Inside a gearhead's input end, this hub takes a 5 mm motor shaft, up to 16 mm long, and drives a floating cam at up to 8,500 rpm with 0.24 N m, or 0.49 N m in a shock. Stations run inward from the face where the motor's adapter seats: a seal between -1.75 and 1.25 mm, whose lips need a 19 mm track from -1.65 to 0.25 mm, a key hole in the cover at 3.5 mm for gripping the shaft, a 12 x 21 x 5 mm bearing from 6.6 to 11.6 mm, a cam with a 12.4 mm bore from 12.2 to 19.5 mm that must float 0.3 mm each way, and a sliding plate from 19.5 to 21.5 mm with a window 7.2 x 12.6 mm. A 0.46 mm washer with a 12.1 mm bore lies at each end of cam and plate, which push with 50 N either way and need 0.14 mm of play at each end; nothing may pass 25 mm, the bore round the gripping place is 21 mm, and we build 1,200 a year.

The motor's shaft, the seal and the bearing all need one axis, so I turn the hub from 42CrMo4 and grind track, journal and bore in one holding, after hardening the seal's track. The bore is 5 mm H7 and 18 mm deep.

Two M3 set screws at 90° grip the shaft through a 14.5 mm collar. The room round the collar is 3.25 mm wide, narrower than a 4 mm screw is long, so a loosened screw can't drop in. The collar also stops the bearing, on a 12.01 mm press seat.

Behind it the neck is 11.8 mm, which gives the cam its 0.3 mm. Two flats, 7.19 mm apart, drive the sliding plate with 0.01 mm of play. A groove 7 mm across takes a clip that holds cam, plate and washers against the 50 N. The hub ends at 24.55 mm.

CAD program (build123d, mm):

```python
"""Input hub. z = 0 is the face where the motor's adapter seats, and +z runs inward."""

from math import cos, radians, sin, tan
from build123d import *

BOSS_H = 2
EDGE = 0.5
LEAD = 0.3  # lead-in chamfer
BREAK = 0.2
CUP_Y = 13
CAM_W = 4.5
CAM_RIM_T = 2
SLIDER_T = 2
WINDOW_W = 7.2
SLIDE_PLAY = 0.01  # hub and sliding plate are paired to 0.005 to 0.015
WASHER_ROOM = 0.6
HUB_D, HUB_SUNK = 19, 0.25
MOTOR_BORE, MOTOR_BORE_EDGE = 5, 0.15  # H7, for a 5 mm motor shaft
HEAD_L, MOTOR_BORE_L = 2.75, 18
SET_Y = 3.5
SET_M = 3
SET_ANGLES = (0, 270)
COLLAR_D = 14.5  # the room round it is narrower than a set screw is long
BEARING_Y = 6.6
BEARING_BORE = 12
BEARING_W = 5
NECK_D, NECK_END = 11.8, 1.5
CLIP_GROOVE_D = 7
CLIP_GROOVE_W = 0.95
BEARING_SEAT_D = BEARING_BORE + 0.01  # press fit, k5
DRILL_POINT = 140
REAM_STOCK, REAM_ROOM = 0.2, 0.6
HUB_Y = HUB_SUNK - BOSS_H
HEAD_END_Y = HUB_Y + HEAD_L
THROAT_Y = BEARING_Y + BEARING_W
NECK_Y = THROAT_Y - BREAK
WAVE_Y = CUP_Y
SLIDER_Y = WAVE_Y + CAM_W + CAM_RIM_T
FLATS_Y = SLIDER_Y - CAM_RIM_T
CLIP_Y = SLIDER_Y + SLIDER_T + WASHER_ROOM
CLIP_END_Y = CLIP_Y + CLIP_GROOVE_W
TIP_Y = CLIP_END_Y + NECK_END
UP = (Align.CENTER, Align.CENTER, Align.MIN)


def polar(d, angle):
    return d / 2 * cos(radians(angle)), d / 2 * sin(radians(angle))


def half_section(*corners):
    """The half section of a round piece, through corners given as (diameter, z)."""
    return Plane.XZ * Face(Wire.make_polygon([(d / 2, z) for d, z in corners]))


def rims(part, *corners):
    """The round edges about the axis at these (diameter, z)."""
    circles = part.edges().filter_by(GeomType.CIRCLE)
    return [e for e in circles for d, z in corners if abs(e.radius - d / 2) < 1e-4 and (e.arc_center - Vector(0, 0, z)).length < 1e-4]


def point_length(d):
    return d / 2 / tan(radians(DRILL_POINT / 2))


def blind_hole(d, depth, drill, drilled, mouth=0):
    """A hole down from z = 0: d to its depth, the drill's size below that, and the drill's point."""
    rim = [(d + 2 * mouth, 0), (d, -mouth)] if mouth else [(d, 0)]
    section = half_section((0, 0), *rim, (d, -depth), (drill, -depth), (drill, -drilled), (0, -drilled - point_length(drill)))
    return Solid.revolve(section, 360, Axis.Z)


def reamed_hole(d, depth, mouth=0):
    return blind_hole(d, depth, d - REAM_STOCK, depth + REAM_ROOM, mouth)


with BuildPart() as hub:
    # Behind the head: bearing seat, neck for the cam and groove for its clip
    revolve(half_section((0, HUB_Y), (HUB_D, HUB_Y), (HUB_D, HEAD_END_Y), (COLLAR_D, HEAD_END_Y), (COLLAR_D, BEARING_Y), (BEARING_SEAT_D, BEARING_Y),
                         (BEARING_SEAT_D, NECK_Y - EDGE), (NECK_D, NECK_Y), (NECK_D, CLIP_Y), (CLIP_GROOVE_D, CLIP_Y), (CLIP_GROOVE_D, CLIP_END_Y),
                         (NECK_D, CLIP_END_Y), (NECK_D, TIP_Y), (0, TIP_Y)))
    chamfer(rims(hub, (HUB_D, HEAD_END_Y), (NECK_D, TIP_Y)), LEAD)
    fillet(rims(hub, (COLLAR_D, HEAD_END_Y)), EDGE)
    with Locations(Plane((0, 0, HUB_Y), z_dir=(0, 0, -1))):
        add(reamed_hole(MOTOR_BORE, MOTOR_BORE_L, MOTOR_BORE_EDGE), mode=Mode.SUBTRACT)
    # Flats that drive the slider
    with BuildSketch(Plane.XY.offset(FLATS_Y)):
        Rectangle(HUB_D, HUB_D)
        Rectangle(WINDOW_W - SLIDE_PLAY, HUB_D, mode=Mode.SUBTRACT)
    extrude(amount=TIP_Y - FLATS_Y, mode=Mode.SUBTRACT)
    # Threads of the set screws
    with Locations(*[Plane((0, 0, SET_Y), z_dir=(*polar(2, a), 0)) for a in SET_ANGLES]):
        Cylinder(SET_M / 2, HUB_D, align=UP, mode=Mode.SUBTRACT)

result = hub.part
```
